Each finger of a pneumatic gripper is screwed to a sliding jaw; design that jaw. Distances run outward from the gripper's centre, jaw closed, heights from the finger's seat. It slides 10 mm outward in a T-slot, 26.8 mm wide from 9 to 21 mm, neck 18.4 mm with its upper edges chamfered 0.7 mm, that ends at 60 mm. A wedge moves it by a wing rising outward at 35.5 degrees to the vertical, 14 mm wide on a 7 mm web; at 16.2 mm height its flanks lie at 11.3 and 16.5 mm, and the wedge's core, also 14 mm wide, ends at 5.8 mm. A fixed plate reaches 16.6 mm out and 1.66 mm up.

M6 finger screws with 10 mm sleeves at 23.2 and 43.2 mm bring 2,430 N or 104 Nm. A steel switch target, 5.3 mm high, is set along the jaw by an M2.5 spindle, 6.6 mm off centre at 15.2 mm; the switch's face is at 21.6 mm. 3,000 a year, dusty.

The jaw slides, is pulled by a wedge and holds threads, so it wants a hard skin over a tough core: 16MnCr5, milled from bar, case hardened and ground, with the finger threads kept soft.

The head is 48.7 mm long. It ends at 59.2 mm when open, so the slot supports all of it. Both ends of the guide faces fall away over 0.7 mm at 30 degrees, to lead the jaw in and draw grease under it, and small pockets in the lower faces hold more.

The slanted T-slot has 0.06 mm of play on the loaded flanks and a lead-in at its mouth. Toward the centre the jaw continues as a tongue behind the plate, 0.34 mm clear, and covers the gap as the finger pad moves away.

The target's channel has its floor at 15.5 mm, which puts the target 0.8 mm from the switch. The finger threads are 11.5 mm deep, and the outer one's drill point stops about 1 mm short of that channel.

CAD program (build123d, mm):

```python
"""Base jaw."""

from math import atan2, cos, degrees, radians, sin, tan
from build123d import *

SIDES = (1, -1)
LEAD_IN = 0.4
DRILL_POINT = 140
PITCH = {2: 0.4, 2.5: 0.45, 3: 0.5, 4: 0.7, 5: 0.8, 6: 1}
WIDTH = 50
SLOT_WIDTH = 26.8
LIP_Z = 9
ROOF_Z = 21
GUIDE_PLAY = 0.04  # each side, before the housing's coat
SLEEVE_D, SLEEVE_DEPTH = 10, 3
JAW_STROKE = 10
PISTON_STROKE = 14
WEDGE_ANGLE = degrees(atan2(JAW_STROKE, PISTON_STROKE))
WEDGE_SIN, WEDGE_COS = sin(radians(WEDGE_ANGLE)), cos(radians(WEDGE_ANGLE))
WEDGE_Z = 16.2
WEDGE_WIDTH = 14
WEB_WIDTH = 7
CORE_FLANK, PULL_FLANK, PUSH_FLANK = 4.7, 9.2, 13.4
FLANK_PLAY, WEDGE_CLEAR = 0.06, 0.25  # the ground wings run in slots that are finish-milled before hardening
JAW_INNER, PAD_INNER, JAW_OUTER, PAD_WIDTH = 0.5, 17.5, 49.2, 17.8
JAW_WIDTH = SLOT_WIDTH - 2 * GUIDE_PLAY
JAW_LIP_Z, JAW_TOP_Z = LIP_Z + GUIDE_PLAY, ROOF_Z - GUIDE_PLAY
JAW_CHAMFER = 1
JAW_FILLET = 0.76
RUN_OUT, RUN_OUT_ANGLE = 0.7, 30  # the guide faces fall away at both ends, which leads the jaw in and draws grease under it
RUN_OUT_TIP = RUN_OUT + JAW_FILLET / tan(radians(RUN_OUT_ANGLE))
GREASE_D, GREASE_DEPTH, GREASE_Y = 2, 0.4, 11.2
GREASE_POCKETS = [(n * JAW_STROKE, s * GREASE_Y) for s in SIDES for n in (1, 2, 3, 4)[::s]]
TONGUE_Z, MOUTH_CHAMFER = 2, 0.8
FINGER_X, FINGER_PITCH = 23.2, 20
FINGER_HOLES = [(FINGER_X, 0), (FINGER_X + FINGER_PITCH, 0)]
FINGER_THREAD, FINGER_TAP_DEPTH = 6, 11.5
CHANNEL_X, CHANNEL_Y, CHANNEL_Z, CHANNEL_R = 27.5, 6, 15.5, 4.2
SPINDLE_Y, SPINDLE_Z, GUTTER_WIDTH = -6.6, 15.2, 4.4
GUTTER_Y, GUTTER_Z = SPINDLE_Y - GUTTER_WIDTH / 2, SPINDLE_Z - GUTTER_WIDTH / 2
KEEP_WIDTH, KEEP_LENGTH = 2.5, 6.7  # the H-shaped slot that holds the spindle's head and seats the spring
SPINDLE_X = 25.5
KEEP_SLOTS = [(SPINDLE_X - KEEP_WIDTH / 2, SPINDLE_Y), (CHANNEL_X + KEEP_WIDTH / 2, SPINDLE_Y)]
UP = (Align.CENTER, Align.CENTER, Align.MIN)
DOWN = (Align.CENTER, Align.CENTER, Align.MAX)


def level(z):
    return Plane.XY.offset(z)


def underside(z):
    return Plane((0, 0, z), x_dir=(1, 0, 0), z_dir=(0, 0, -1))


def flank_x(size, z):
    """Where the flank of that size lies at z above the wedge's underside."""
    return (size + z * WEDGE_SIN) / WEDGE_COS


def point_length(d):
    return d / 2 / tan(radians(DRILL_POINT / 2))


def core_d(thread):
    return thread - PITCH[thread]


def core_depth(thread, tap_depth):
    return tap_depth + 2 * PITCH[thread]


def bore(plane, spots, d, depth):
    """Flat-bottomed holes into a face."""
    with Locations(plane), Locations(*spots):
        Cylinder(d / 2, depth, align=DOWN, mode=Mode.SUBTRACT)


def countersink(plane, spots, d, depth=None):
    with Locations(plane), Locations(*spots):
        Cone(0, d / 2, depth or d / 2, align=DOWN, mode=Mode.SUBTRACT)


def drill(plane, spots, d, depth):
    """Blind holes that end in the drill's point."""
    bore(plane, spots, d, depth)
    countersink(plane.offset(-depth), spots, d, point_length(d))


def tap(plane, spots, thread, depth):
    drill(plane, spots, core_d(thread), core_depth(thread, depth))
    bore(plane, spots, thread, depth)


def sleeve_seat(plane, spots):
    bore(plane, spots, SLEEVE_D, SLEEVE_DEPTH)
    countersink(plane, spots, SLEEVE_D + 2 * LEAD_IN)


def slanted_band(y, z, inner, outer, side=1):
    """The strip between two flanks of a wedge whose underside lies at z."""
    with BuildSketch(Plane.XZ.offset(-y)) as band:
        with Locations(Location((0, z), -side * WEDGE_ANGLE)), Locations((side * (inner + outer) / 2, 0)):
            Rectangle(outer - inner, WIDTH)
    return band.sketch


with BuildPart() as jaw:
    # Guide head, with a run-out at each end
    with BuildSketch(Plane.YZ.offset(JAW_INNER + RUN_OUT)) as section:
        with Locations((0, JAW_LIP_Z)):
            Rectangle(JAW_WIDTH, JAW_TOP_Z - JAW_LIP_Z, align=(Align.CENTER, Align.MIN))
        chamfer(section.vertices().group_by(Axis.Y)[-1], JAW_CHAMFER)
        chamfer(section.vertices().group_by(Axis.Y)[0], LEAD_IN)
    extrude(amount=JAW_OUTER - JAW_INNER - 2 * RUN_OUT)
    for end in jaw.faces().filter_by(Axis.X):
        extrude(end, RUN_OUT, taper=RUN_OUT_ANGLE)

    # Neck with a fillet at its root, where the run-outs end
    root = [(s * (PAD_WIDTH / 2 + JAW_FILLET), JAW_LIP_Z - JAW_FILLET) for s in SIDES]
    with BuildSketch(Plane.YZ.offset(JAW_INNER)):
        Rectangle(PAD_WIDTH, JAW_LIP_Z, align=(Align.CENTER, Align.MIN))
        with Locations((0, JAW_LIP_Z)):
            Rectangle(PAD_WIDTH + 2 * JAW_FILLET, 2 * JAW_FILLET)
        with Locations(*root):
            Circle(JAW_FILLET, mode=Mode.SUBTRACT)
    extrude(amount=JAW_OUTER - JAW_INNER)
    for end in (Plane.YZ.offset(JAW_OUTER), Plane((JAW_INNER, 0, 0), x_dir=(0, -1, 0), z_dir=(-1, 0, 0))):
        countersink(end, root, 2 * RUN_OUT_TIP * tan(radians(RUN_OUT_ANGLE)), RUN_OUT_TIP)
    drill(underside(JAW_LIP_Z), GREASE_POCKETS, GREASE_D, GREASE_DEPTH)

    # The tongue runs behind the cover plate
    Box(2 * PAD_INNER, PAD_WIDTH, TONGUE_Z, align=UP, mode=Mode.SUBTRACT)

    # Slanted T-slot for the wedge's wing, web and core, with a lead-in at its mouth
    floor = PUSH_FLANK + FLANK_PLAY
    for inner, outer, width in ((PULL_FLANK - FLANK_PLAY, floor, WEDGE_WIDTH), (0, floor, WEB_WIDTH),
                                (-floor, CORE_FLANK + WEDGE_CLEAR, WEDGE_WIDTH)):
        extrude(slanted_band(0, WEDGE_Z, inner, outer), width / 2 + WEDGE_CLEAR, both=True, mode=Mode.SUBTRACT)
    with BuildSketch(Plane.XZ), Locations((flank_x(floor, TONGUE_Z - WEDGE_Z), TONGUE_Z)):
        RegularPolygon(MOUTH_CHAMFER, 4)
    extrude(amount=PAD_WIDTH / 2, both=True, mode=Mode.SUBTRACT)

    # Finger mounting: M6 with 10 mm centring sleeves
    tap(underside(0), FINGER_HOLES, FINGER_THREAD, FINGER_TAP_DEPTH)
    sleeve_seat(underside(0), FINGER_HOLES)

    # Channel of the switch cam, and the gutter and keep of its spindle
    with BuildSketch(level(CHANNEL_Z)), Locations((JAW_OUTER, (CHANNEL_Y + GUTTER_Y) / 2)):
        RectangleRounded(2 * (JAW_OUTER - CHANNEL_X), CHANNEL_Y - GUTTER_Y, CHANNEL_R)
    extrude(amount=ROOF_Z - CHANNEL_Z, mode=Mode.SUBTRACT)
    with BuildSketch(level(GUTTER_Z)):
        with Locations(*KEEP_SLOTS):
            SlotOverall(KEEP_LENGTH, KEEP_WIDTH, rotation=90)
        for start, width in zip(KEEP_SLOTS, (KEEP_WIDTH, GUTTER_WIDTH)):
            with Locations(start):
                Rectangle(JAW_OUTER, width, align=(Align.MIN, Align.CENTER))
    extrude(amount=ROOF_Z - GUTTER_Z, mode=Mode.SUBTRACT)

result = jaw.part
```
